Grease must stay in a gear room in the side of a robot's wrist, under a 4 mm aluminium cover that bends easily. With the origin on the room's rear gear axis, cover and rim share one outline: a 72 mm radius about the origin, straight sides to x = 170, y = ±62, and a bowed end that reaches x = 190, its corners rounded to 20 mm. The room is open inside circles of 59, 55 and 34 mm radius at x = 0, 75 and 150 and their common tangents; its gears stay 7 mm below the rim. Six M5 screws at (-43, ±48), (55, ±62) and (165, ±50) draw the cover down to a 1.5 mm gap, and can spare about 600 N each for the seal. 300 a year.

The rim is about 13 mm wide or more along most of its length, but a gasket of that width would need well over three times the force of a 4 mm one, since wide rubber has less room to bulge, and the cover would bow up between screws that stand as much as 111 mm apart. So the gasket is a 4 mm band that follows the outer edge. It also fits at the far end, where the rim is only 6 mm wide.

Round each screw the band swells into a Ø16 eye with a 5.5 mm hole, so grease cannot creep out along the thread. Some eyes reach up to 3 mm over the open room, which does no harm with the gears 7 mm below. Inside corners are rounded to 2 mm against tearing.

The sheet is 2 mm NBR of 50 Shore A: it stands grease, and the 1.5 mm gap squeezes it by 25%. A flat shape in soft sheet is simply cut out with a knife die.

CAD program (FreeCAD, mm):

```python
"""Gear cover gasket."""

from math import cos, radians, sin, sqrt
import FreeCAD as App
import Part
from FreeCAD import Vector

GASKET, GASKET_BAND, GASKET_EYE, GASKET_CORNER = 2, 4, 16, 2
COVER_R, COVER_END = 72, (170, 62, 190)  # end: x and half width of its corners, x of its tip
COVER_CORNER = 20
BOLT_CLEARANCE = 5.5  # M5
GEAR_COVER_BOLTS = tuple((x, side * z) for x, z in ((-43, 48), (55, 62), (165, 50)) for side in (1, -1))


def disc(d, spot):
    circle = Part.Circle(Vector(*spot, 0), Vector(0, 0, 1), d / 2)
    return Part.Face(Part.Wire(circle.toShape()))


def cover_outline():
    """The outline that the gear room's rim and its cover share."""
    x, half, tip = COVER_END
    hub = Vector(COVER_R * cos(radians(86)), COVER_R * sin(radians(86)), 0)
    corner = Vector(x, half, 0)
    along = (corner - hub).normalize()
    outward = Vector(-along.y, along.x, 0)

    # the arc at the end, through both corners and the tip
    rise = tip - x
    end_r = (half**2 + rise**2) / (2 * rise)
    end_centre = Vector(tip - end_r, 0, 0)

    # the rounding between the upper side and the end
    base = corner - outward * COVER_CORNER
    to_end = end_centre - base
    reach = to_end.dot(along) + sqrt((end_r - COVER_CORNER) ** 2 - to_end.dot(outward) ** 2)
    centre = base + along * reach
    end_dir = (centre - end_centre).normalize()
    side_point = centre + outward * COVER_CORNER
    end_point = centre + end_dir * COVER_CORNER
    mid_point = centre + (outward + end_dir).normalize() * COVER_CORNER

    def below(p):
        return Vector(p.x, -p.y, 0)

    edges = [
        Part.Arc(hub, Vector(-COVER_R, 0, 0), below(hub)),
        Part.LineSegment(below(hub), below(side_point)),
        Part.Arc(below(side_point), below(mid_point), below(end_point)),
        Part.Arc(below(end_point), Vector(tip, 0, 0), end_point),
        Part.Arc(end_point, mid_point, side_point),
        Part.LineSegment(side_point, hub),
    ]
    return Part.Face(Part.Wire([e.toShape() for e in edges]))


outline = cover_outline()
bolts = GEAR_COVER_BOLTS

opening = outline.makeOffset2D(-GASKET_BAND - GASKET_CORNER, join=2).Faces[0]
for spot in bolts:
    opening = opening.cut(disc(GASKET_EYE + 2 * GASKET_CORNER, spot)).Faces[0]
opening = opening.makeOffset2D(GASKET_CORNER, join=0).Faces[0]

thick = Vector(0, 0, GASKET)
result = outline.extrude(thick).cut(opening.extrude(thick))
for spot in bolts:
    result = result.cut(Part.makeCylinder(BOLT_CLEARANCE / 2, GASKET, Vector(*spot, 0)))

Part.show(result)
```
